- The fixed platform of a 200 kg lift. It holds the guides, the lifting screw and its motor.
- Datum: the lift's centre, on the shoulders of four posts. Positions are x, y in mm.
- Posts at (±135, ±83), with 16 mm pilots.
- Guide sleeves at (±85, ±72): 36 mm bodies, 60 mm flanges on top. Their shafts must run parallel.
- Screw at (70, 0): a 47 mm bearing enters 6 mm from below, and its housing hangs on six M6 screws; the screw pulls down with up to 6.5 kN.
- Lift gearmotor, 60 mm square, at (143, 0). It comes in from the +x end and shifts 2 mm either way to tension a belt.
- A second drive, 70 mm across, moves up and down at (-156, 0).
- A camera's plug, 14 mm across, at the centre; antennas at (0, ±207).
- Underneath hang the camera's bracket, on M5 screws at (0, ±46), a switch bracket, on M5 screws at (-131, 50) and (-131, 60), and four cable rings, on M4 screws at (±45, ±96).
- Belt pulley from 25 mm above the shoulders.

Everything that must stay in line meets here, so I want one flat plate with its seats bored in one set-up. A welded table would need the same boring after it had warped.

It is 15 mm S355, laser-cut. I take it as a beam over the 270 mm between the posts. A central load stands 70 mm from the screw, so besides the screw's 6.5 kN the plate takes a couple of 6,500 x 70 = 455,000 N mm from the guides, half of it at each end's pair of sleeves. The posts at each end then bear 3,250 N, and the moment at the screw is 3,250 x 65 + 455,000 / 2 = 438,750 N mm, or 439 N m. About 100 mm of metal is left beside the holes there, so the stress is some 117 MPa, a third of the steel's yield. The thickness also leaves 9 mm above the bearing's 6 mm seat, as its shoulder, and gives M6 screws full threads.

The outline follows the neighbours. A 70 mm slot, open at the +x end, lets the gearmotor in; an 86 mm one at the other end clears the moving drive. Two arms 32 mm wide carry the antennas, and a 24 mm hole passes the camera's plug. The plate is zinc plated.

The part in CadQuery (millimetres):

```python
"""Lift table. Its two arms carry the antennas."""

import math
import cadquery as cq


def polar(radius, angle):
    return radius * math.cos(math.radians(angle)), radius * math.sin(math.radians(angle))


def bolt_circle(d, count, first=0, centre=(0, 0)):
    return [(centre[0] + x, centre[1] + y) for x, y in (polar(d / 2, first + 360 * k / count) for k in range(count))]


def four(x, y, centre=(0, 0)):
    return [(centre[0] + i * x, centre[1] + j * y) for i, j in ((1, 1), (-1, 1), (-1, -1), (1, -1))]


def pair(x, y, centre=(0, 0)):
    return [(centre[0] + x, centre[1] + y), (centre[0] - x, centre[1] - y)]


def mirrored(points):
    """A whole outline from its half on the +y side."""
    return [*points, *((x, -y) for x, y in reversed(points))]


LEAD_IN = 0.5
ANTENNA_Y = 207
TABLE_T = 15
TABLE = mirrored([(111, 35), (176, 35), (176, 62), (156, 104), (16, 104), (16, 224), (-16, 224), (-16, 104), (-156, 104), (-156, 68), (-141, 58), (-141, 43), (-100, 43)])
POSTS = four(135, 83)
POST_PILOT = 16
GUIDES = four(85, 72)
SLEEVE_D = 36
SLEEVE_SCREWS = bolt_circle(49, 4, 45)
SCREW_X = 70
THRUST_BEARING = (20, 30, 47, 14)
THRUST_RECESS = 6
THRUST_MOUTH = 40
THRUST_SCREWS = bolt_circle(62, 6, 30)
LIFT_MOTOR_X = SCREW_X + 73.3  # centres for the belt HTD 300-5M
MOTOR_PLATE_SCREWS = four(18, 45)
HANGER_SCREWS = pair(0, 46)
LIMIT_SCREWS = [(-131, 50), (-131, 60)]
LOOMS = four(45, 126)
LOOM_EAR = 30
TABLE_M4 = [(x, y - math.copysign(LOOM_EAR, y)) for x, y in LOOMS]
TABLE_M5 = [*((x + dx, y + dy) for x, y in GUIDES for dx, dy in SLEEVE_SCREWS), *HANGER_SCREWS, *LIMIT_SCREWS]
TABLE_M6 = [*((SCREW_X + x, y) for x, y in THRUST_SCREWS), *((LIFT_MOTOR_X + x, y) for x, y in MOTOR_PLATE_SCREWS)]

part = (
    cq.Workplane("XY")
    .polyline(TABLE).close()
    .extrude(TABLE_T)
    .edges("|Z").fillet(6)
)

# bearing recess and post bores, with their lead-ins on the lower side
part = (
    part.faces("<Z").workplane(origin=(0, 0, 0))
    .pushPoints([(SCREW_X, 0)]).circle(THRUST_BEARING[2] / 2).cutBlind(-THRUST_RECESS)
    .faces("<Z").edges("%CIRCLE").edges(cq.selectors.RadiusNthSelector(-1)).chamfer(LEAD_IN)
    .faces("<Z").workplane(origin=(0, 0, 0))
    .pushPoints(POSTS).cskHole(POST_PILOT, POST_PILOT + 2 * LEAD_IN, 90)
)

part = (
    part.faces(">Z").workplane(origin=(0, 0, 0))
    .pushPoints([(0, 0)]).hole(24)  # for the camera's plug
    .pushPoints([(SCREW_X, 0)]).hole(THRUST_MOUTH)
    .pushPoints(GUIDES).cskHole(SLEEVE_D, SLEEVE_D + 2 * LEAD_IN, 90)
)
for size, places in ((4, TABLE_M4), (5, TABLE_M5), (6, TABLE_M6), (10, pair(0, ANTENNA_Y))):
    part = part.pushPoints(places).hole(size)

result = part
```
